This is the centre contact of a plug whose housing turns without end round its pins. It links the ground spring, which stays with the pins, to the cord's ground core, which turns with the housing.

Requirements, with radii from the turning axis:
- The spring touches between r 2.8 and 3.55, may wander 0.25 mm, and presses with 6 to 9 N.
- The neutral track's inner edge is at r 6.5. On one side neutral's solder tab comes in to 5.3 mm from the axis.
- Keep 1 mm or more of solid plastic to neutral everywhere.
- The part is set in plastic, which needs an edge to hold it by.
- The 14 AWG core is soldered behind the contact, in a hollow 6.0 mm deep from its face.
- 500,000 a year.

At the centre a plain disc does the work of a ring and needs no bore. It is 0.5 mm brass, stamped in a progressive die and silver plated for the sliding spring.

The disc has a radius of 4.9 mm, which leaves a margin outside the spring's path for the plastic to lap over. Two sides are cut flat. One flat, 4.1 from the axis, faces neutral's tab and leaves 1.2 mm between them. The other, at 3.85, frees the bend of this part's own tab; the spring at its widest wander reaches 3.8.

The tab goes on the side away from neutral's. It is 3.8 wide, and its outer corners come to r 5.44, 1.06 mm from the neutral track, which is the closest place. It stands 5.4 mm back with a 2.1 mm hole for the core.

The part in CadQuery (millimetres):

```python
"""Ground ring."""

import cadquery as cq

HEAD_R = 19
RING_T = 0.5
RING_BEND = 0.5
TAB_W = 3.8
TAB_H = 5.4
TAB_HOLE = 2.1
TAB_HOLE_Z = 3.6
GROUND_RING = dict(outer=4.9, track=2.8, root=4.1, flat=4.1)

ring = GROUND_RING

# Section of the strip: along the ring, round the bend and up the tab
outer_bend = RING_BEND + RING_T
tab = (
    cq.Workplane("XZ")
    .moveTo(ring["track"], 0)
    .lineTo(ring["root"], 0)
    .tangentArcPoint((outer_bend, outer_bend))
    .lineTo(ring["root"] + outer_bend, TAB_H)
    .lineTo(ring["root"] + RING_BEND, TAB_H)
    .lineTo(ring["root"] + RING_BEND, outer_bend)
    .tangentArcPoint((-RING_BEND, -RING_BEND))
    .lineTo(ring["track"], RING_T)
    .close()
    .extrude(TAB_W / 2, both=True)
)
tab_hole = (
    cq.Workplane("YZ")
    .center(0, TAB_HOLE_Z)
    .circle(TAB_HOLE / 2)
    .extrude(HEAD_R, both=True)
)
tab = tab.cut(tab_hole)

# The ground ring is cut back from the neutral tab, and beside its own tab's bend
back, front = -ring["flat"], ring["root"] - RING_T / 2
flats = (
    cq.Workplane("XY")
    .center((back + front) / 2, 0)
    .rect(front - back, 2 * HEAD_R)
    .extrude(RING_T)
)
plate = cq.Workplane("XY").circle(ring["outer"]).extrude(RING_T).intersect(flats)

result = tab.union(plate)
```
